The two uprights of a stacker's moving mast need joining at the foot, or a load 50 mm off centre would rack them. Heights are above the floor with the mast down.

- The uprights are structural steel channels with their backs 505.2 mm apart and flanges 47.6 mm wide. They start at height 84, and their front faces lie in one plane.
- The carriage runs close behind that plane, so the part must stay in front of it.
- Sensor leads cross under the part near the middle, up to height 135.
- At full lift, 1,455 mm up, the part comes beside a fixed shelf, whose underside is at 1,652 and whose edge is 21.2 mm ahead of the uprights' front faces.
- Side force: 3 kN at a guide roller, at height 400.
- Quantity: 300 a year.

Only 21.2 mm is free between the uprights and the shelf, which points to a flat plate on the uprights' front faces. At 19 mm thick it passes the shelf with 2.1 mm to spare.

It is plasma-cut from S355, which welds readily to the channels.

At the ends the plate is 116 mm high, from 84 to 200, and covers almost the whole flange. It stops 6 mm short of each upright's back, which leaves a ledge for the weld. In the middle the lower edge arches up to 150, so the leads at 135 pass beneath.

That leaves a section 50 mm high. The side force acts 225 mm above its middle: 3 kN x 225 mm / 7,940 mm³ = 85 MPa, even if the tie takes it all. The arch's inner corners are rounded to 30 mm, so that no notch starts there.

The model, in FreeCAD:

```python
"""Foot tie."""

import math
import FreeCAD as App
import Part
from FreeCAD import Vector

T19 = 19.05
INNER_X = 252.6
INNER_Z = (84, 1960)
FOOT_TIE_TOP = 200


def corner(before, at, after, radius):
    """Start, middle and end of the arc that rounds a corner."""
    a, b = (before - at).normalize(), (after - at).normalize()
    half = a.getAngle(b) / 2
    return [at + a * (radius / math.tan(half)), at + (a + b).normalize() * (radius / math.sin(half) - radius), at + b * (radius / math.tan(half))]


def outline(points):
    """A face in the XZ plane from its corners (x, z) or (x, z, radius)."""
    spots = [Vector(p[0], 0, p[1]) for p in points]
    bends = [corner(spots[k - 1], spots[k], spots[(k + 1) % len(spots)], p[2]) if len(p) > 2 and p[2] else [spots[k]] for k, p in enumerate(points)]
    edges = []
    for before, bend in zip(bends[-1:] + bends, bends):
        if (bend[0] - before[-1]).Length > 1e-6:
            edges.append(Part.LineSegment(before[-1], bend[0]).toShape())
        if len(bend) > 1:
            edges.append(Part.Arc(*bend).toShape())
    return Part.Face(Part.Wire(edges))


def both_halves(points):
    """The corners of an outline that is symmetric about x = 0, from those of its right half."""
    return [*points, *((-p[0], *p[1:]) for p in points[::-1] if p[0])]


profile = outline(both_halves([(130, 150, 30), (190, INNER_Z[0]), (INNER_X - 6, INNER_Z[0]), (INNER_X - 6, FOOT_TIE_TOP)]))
plate = profile.extrude(Vector(0, -T19, 0))

result = plate
Part.show(result)
```
